Four of these beams make the track of a motorcycle carrier, two side by side in each half, so 16,000 are needed a year. Each reaches from the track's middle to an end plate 959 mm away. Measured from the inner end, it is bolted sideways with M10 at 26.5 and 81.5 mm, and an upright M10 at 359 mm ties it to a strap above. Removable 12 mm cross bolts that carry the tyres go through at 479 and 594 mm, and a 12 mm wheel pin at 744 mm, 13 mm higher than the bolts. A spare hole for a cross bolt is at 879 mm. The worst wheel bears 763 mm out and puts 1,745 N on each beam, proof load and tie-downs included. No lasting bend is allowed, mass counts, and the carrier lives outdoors.

Bending is worst at the upright bolt, where the hole takes steel from the top and bottom walls. The moment there is 1,745 N x 0.404 m = 705 N m. Rectangular tube, 50 mm high, 25 wide and with a 2.5 mm wall, keeps a modulus of about 2,930 mm³ at that hole, so the stress is 241 MPa. S355 covers it. A 1.5 mm wall would save mass but reach about 373 MPa.

The M10 holes are 10.5 mm, a close fit, because the shanks carry the load by bearing and every bit of play shows as droop at the track's end. The 12 mm bolts and pin get 13 mm holes, so they still pull out by hand after powder coating.

The tube is sawn square, and one jig, located on the underside and inner end, drills every hole through both walls.

CAD program (OpenSCAD, mm):

```openscad
// Cradle rail.

$fn = 96;

PLATE = 5;
RAIL_W = 25;
RAIL_H = 50;
RAIL_R = 3.5;
RAIL_WALL = 2.5;
M12_HOLE = 13;
CLOSE_HOLE = 10.5;  // ISO 273 fine series, where an M10 shank carries the track in shear
TRACK_LENGTH = 1930;
RAIL_END = TRACK_LENGTH / 2 - PLATE;
RAIL_START = 1;  // half the gap between the cradles
JOINT_PITCH = 55;
JOINT_YS = [for (k = [0:3]) (k - 1.5) * JOINT_PITCH];
STRAP_BOLT_Y = 360;
TYRE_BOLT_YS = [480, 595];
SPARE_HOLE_Y = 880;
WHEEL_PIN_Y = 745;
WHEEL_PIN_UP = 13;  // the pin's holes lie higher than the bolts'
RAIL_LENGTH = RAIL_END - RAIL_START;
WHEEL_HOLES = concat(
    [for (y = concat(TYRE_BOLT_YS, [SPARE_HOLE_Y])) [y - RAIL_START, 0]],
    [[WHEEL_PIN_Y - RAIL_START, WHEEL_PIN_UP]]
);
JOINT_HOLES = [for (k = [2:3]) [JOINT_YS[k] - RAIL_START, 0]];
STRAP_HOLE = STRAP_BOLT_Y - RAIL_START;


module rounded_rect(w, h, r) {
    offset(r = r)
        square([w - 2 * r, h - 2 * r], center = true);
}

module box_tube(w, h, wall, r, length) {
    rotate([90, 0, 90])
        linear_extrude(height = length)
            difference() {
                rounded_rect(w, h, r);
                rounded_rect(w - 2 * wall, h - 2 * wall, r - wall);
            }
}

module cross_holes(points, d) {
    for (p = points)
        translate([p[0], 0, p[1]])
            rotate([90, 0, 0])
                cylinder(d = d, h = 2 * RAIL_W, center = true);
}


difference() {
    box_tube(RAIL_W, RAIL_H, RAIL_WALL, RAIL_R, RAIL_LENGTH);
    cross_holes(WHEEL_HOLES, M12_HOLE);
    cross_holes(JOINT_HOLES, CLOSE_HOLE);
    translate([STRAP_HOLE, 0, 0])
        cylinder(d = CLOSE_HOLE, h = 2 * RAIL_H, center = true);
}
```
